Design the link of a hinged track for a 2.6 kg robot. 288,000 are needed a year. Measure x from the track's inner edge, and heights from the hinge axis.

- Pitch 7.6 mm. Links hinge on a 1.0 mm steel pin, 41 mm long, pushed in from the outer edge. Its last 2.5 mm is knurled to grip, under a 1.5 mm head.
- The sprocket has 20 teeth in two rows, at x = 0.3 to 2.9 and 29.7 to 32.6. Tooth gaps have a 1.55 mm radius on a 24.3 mm pitch radius; tips reach 26.1 mm.
- The idler has two rims of 22.5 mm radius, at x = 0.3 to 9.1 and 25.8 to 30.2. The track must not walk off them.
- Neighbouring links bend 18 degrees on the wheels and a few degrees backwards in the slack run.
- Pull 9.8 N; ground load 6.3 N.
- Dust and grit, no oil.
- Width up to 48 mm; tread up to 5 mm from the hinge axis.

Acetal runs on a steel pin without oil, and at this volume the link has to leave a mould complete. Side cores from each edge form the pin bores.

Four tapering fingers reach under the next link's tread bar, with 0.25 mm of play beside and above them. The hinge knuckles are 1.4 mm in radius and sit in the tooth gaps with 0.15 mm to spare. The inner teeth run beside the first finger. The outer teeth enter a window between the last two, bridged by a short bar. Tooth tips rise 2.1 mm past the hinge line there, and the bar starts at 2.4 mm.

The fingers' bores are 1.2 mm and set back 0.1 mm, so the taut track keeps its 7.6 mm pitch. Only the outermost knuckle grips the pin, and its mouth is countersunk for the head. Two horns, 5.6 mm high, run between the idler's rims with 0.5 mm on each side. The tread stands 4.4 mm from the axis.

The part in CadQuery (millimetres):

```python
"""Track link. The tread bar stands over the pin on the x axis; the fingers reach toward +y."""

import math

import cadquery as cq

PITCH = 7.6
LINK_W = 44
KNUCKLE_R, KNUCKLE_END = 1.4, 42
HINGE_PLAY, POCKET_L = 0.25, 2.1  # the pockets reach far enough for the closing link to swing in
FLOOR_T, RIB_T, RIB_ROOT_H = 1.0, 0.8, 2.6
TREAD_H, TREAD_W, TREAD_STEP = 4.4, 2.2, 0.5
TREAD_STEPS = [(8.8, 13.2), (20.2, 23.8), (29.2, 33.2)]
FINGERS = [(3.4, 9.8, 4.7, 8.4), (12.6, 20.2, 13.8, 19.0), (22.8, 28.6, 24.2, 27.6), (33.8, 39.4, 34.8, 37.8)]  # root from, to; tip from, to
WEB_END, WEB_LIP_H = 5.6, 0.6
BRIDGE_Z, BRIDGE_T = 2.4, 1.0
FLAP_W, FLAP_H = 4.0, 1.0
HORNS, HORN_H, HORN_L, HORN_T = [10.5, 24.4], 5.6, 3.4, 1.8
EJECTORS, EJECTOR_D = [6.5, 16.4, 36.5], 2.8
PIP_D, PIP_H = 1.2, 0.2  # on the tread bar's middle step
PIN_D = 1.0
PIN_HEAD_D, PIN_HEAD_H, PIN_SUNK = 1.5, 0.2, 0.2  # the head stops in the bore's countersunk mouth
KNUCKLE_BORE, FINGER_BORE, MOUTH_D = 1.1, 1.2, 1.6
FINGER_BORE_Y = PITCH - (FINGER_BORE - PIN_D) / 2  # set back by its play, so that the taut track has the sprocket's pitch
POCKET_H = KNUCKLE_R + HINGE_PLAY  # the room under the tread bar for the fingers of the link before
BRIDGE_ENDS = (FINGERS[2][3] - 0.2, FINGERS[3][2] + 0.2)


def tread_bar():
    # The sides lean in by 2 degrees and end on the round top
    lean = math.radians(90 - 88)
    corner = lean + math.acos(TREAD_W / 2 * math.cos(lean) / TREAD_H)
    y, z = TREAD_H * math.cos(corner), TREAD_H * math.sin(corner)
    side = (
        cq.Workplane("XZ")
        .moveTo(0, 0)
        .lineTo(KNUCKLE_END, 0)
        .lineTo(KNUCKLE_END, KNUCKLE_R)
        .radiusArc((KNUCKLE_END - 4, TREAD_H + 0.1), -5)
        .lineTo(3, TREAD_H + 0.1)
        .radiusArc((0, KNUCKLE_R), -4)
        .close()
        .extrude(TREAD_W, both=True)
    )
    bar = (
        cq.Workplane("YZ")
        .moveTo(-TREAD_W / 2, 0)
        .lineTo(TREAD_W / 2, 0)
        .lineTo(y, z)
        .threePointArc((0, TREAD_H), (-y, z))
        .close()
        .extrude(KNUCKLE_END)
        .intersect(side)
    )
    for start, end in TREAD_STEPS:
        step = cq.Workplane("XY", origin=(start, 0, TREAD_H - TREAD_STEP)).box(
            end - start, 2 * TREAD_W, TREAD_H, centered=(False, True, False)
        )
        bar = bar.cut(step)
    pip = (
        cq.Workplane("XY", origin=(sum(TREAD_STEPS[1]) / 2, 0, TREAD_H - TREAD_STEP))
        .circle(PIP_D / 2)
        .extrude(PIP_H)
    )
    return bar.union(pip)


def bridge_opening():
    """The underside of the bar across the sprocket's window, as (x, z)."""
    a, b = BRIDGE_ENDS
    return [(a + 0.8, KNUCKLE_R - 0.2), (a + 1.7, BRIDGE_Z), (b - 1.7, BRIDGE_Z), (b - 0.8, KNUCKLE_R - 0.2)]


def bore_mouth():
    """The countersunk mouth at the outer end of the knuckles' bore: the pin's lead-in, and the seat of its head."""
    seat = KNUCKLE_END - PIN_SUNK - PIN_HEAD_H + (MOUTH_D - PIN_HEAD_D) / 2
    return (
        cq.Workplane("XY")
        .polyline([(seat - MOUTH_D / 2, 0), (LINK_W, 0), (LINK_W, MOUTH_D / 2), (seat, MOUTH_D / 2)])
        .close()
        .revolve(360, (0, 0, 0), (1, 0, 0))
    )


floor = FLOOR_T - KNUCKLE_R
flap_from, last_tip = FINGERS[3][1], FINGERS[3][3]
middle = cq.Plane.named("XZ", origin=(0, PITCH / 2, 0))

# Fingers, and the webs between the first three
outlines = cq.Workplane("XY")
for a, b, c, d in FINGERS:
    outlines = outlines.polyline(
        [(a, 0), (b, 0), (b, POCKET_L), (d, WEB_END), (d, 2 * PITCH), (c, 2 * PITCH), (c, WEB_END), (a, POCKET_L)]
    ).close()
link = (
    cq.Workplane("YZ")
    .moveTo(PITCH, KNUCKLE_R)
    .lineTo(PITCH / 2, KNUCKLE_R)
    .tangentArcPoint((1, RIB_ROOT_H), relative=False)
    .lineTo(0, RIB_ROOT_H)
    .lineTo(0, -KNUCKLE_R)
    .lineTo(PITCH, -KNUCKLE_R)
    .threePointArc((PITCH + KNUCKLE_R, 0), (PITCH, KNUCKLE_R))
    .close()
    .extrude(LINK_W)
    .intersect(outlines.extrude(TREAD_H, both=True))
)
for left, right in zip(FINGERS[:2], FINGERS[1:3]):
    web = (
        cq.Workplane("YZ", origin=(left[3], 0, 0))
        .polyline([
            (0, -KNUCKLE_R), (WEB_END, -KNUCKLE_R), (WEB_END, WEB_LIP_H), (WEB_END - RIB_T, WEB_LIP_H), (WEB_END - RIB_T, floor),
            (KNUCKLE_R, floor), (KNUCKLE_R, 0), (0, 0),
        ])
        .close()
        .extrude(right[2] - left[3])
    )
    link = link.union(web)

# Flap at the outer edge
flap = (
    cq.Workplane(middle)
    .polyline([(last_tip, -KNUCKLE_R), (LINK_W, -KNUCKLE_R), (LINK_W, floor + 0.3), (flap_from, FLAP_H), (last_tip, FLAP_H)])
    .close()
    .extrude(FLAP_W / 2, both=True)
)
link = link.union(flap)

# Recesses, which leave the ribs
for a, b, c, d in FINGERS:
    recess = (
        cq.Workplane("XY", origin=(0, 0, floor))
        .polyline([(a + RIB_T, KNUCKLE_R), (b - RIB_T, KNUCKLE_R), (d - RIB_T, WEB_END), (c + RIB_T, WEB_END)])
        .close()
        .extrude(TREAD_H)
    )
    link = link.cut(recess)
link = link.cut(
    cq.Workplane("XY", origin=(flap_from, PITCH / 2, floor)).box(
        LINK_W - flap_from - RIB_T, FLAP_W - 2 * RIB_T, TREAD_H, centered=(False, True, False)
    )
)

# Knuckle and tread bar, with pockets for the fingers of the link before
link = link.union(cq.Workplane("YZ").circle(KNUCKLE_R).extrude(KNUCKLE_END)).union(tread_bar())
for a, b, c, d in FINGERS:
    pocket = cq.Workplane("XY", origin=((c + d) / 2, 0, 0)).box(d - c + 2 * HINGE_PLAY, 2 * POCKET_L, 2 * POCKET_H)
    link = link.cut(pocket)

# Bar across the sprocket's window
a, b = BRIDGE_ENDS
bridge = (
    cq.Workplane(middle)
    .polyline([
        (a, KNUCKLE_R - 0.2), *bridge_opening(), (b, KNUCKLE_R - 0.2),
        (b - 0.9, BRIDGE_Z + BRIDGE_T), (a + 0.9, BRIDGE_Z + BRIDGE_T),
    ])
    .close()
    .extrude(BRIDGE_T / 2, both=True)
)
link = link.union(bridge)

# Inner face: ejector pads and guide horns
pads = (
    cq.Workplane("XY", origin=(0, 0, -KNUCKLE_R))
    .pushPoints([(x, PITCH / 2) for x in EJECTORS])
    .circle(EJECTOR_D / 2)
    .extrude(0.1)
)
link = link.cut(pads)
for x in HORNS:
    horn = (
        cq.Workplane("XY", origin=(x, PITCH / 2, -KNUCKLE_R))
        .rect(HORN_T, HORN_L)
        .workplane(offset=-(HORN_H - 0.8))
        .rect(HORN_T - 0.3, HORN_L - 0.6)
        .workplane(offset=-0.8)
        .rect(HORN_T - 0.6, HORN_L - 1.8)
        .loft(ruled=True)
    )
    link = link.union(horn)

# Pin bores
bores = (
    cq.Workplane("YZ")
    .circle(KNUCKLE_BORE / 2)
    .moveTo(FINGER_BORE_Y, 0)
    .circle(FINGER_BORE / 2)
    .extrude(LINK_W)
)
link = link.cut(bores).cut(bore_mouth())

result = link
```
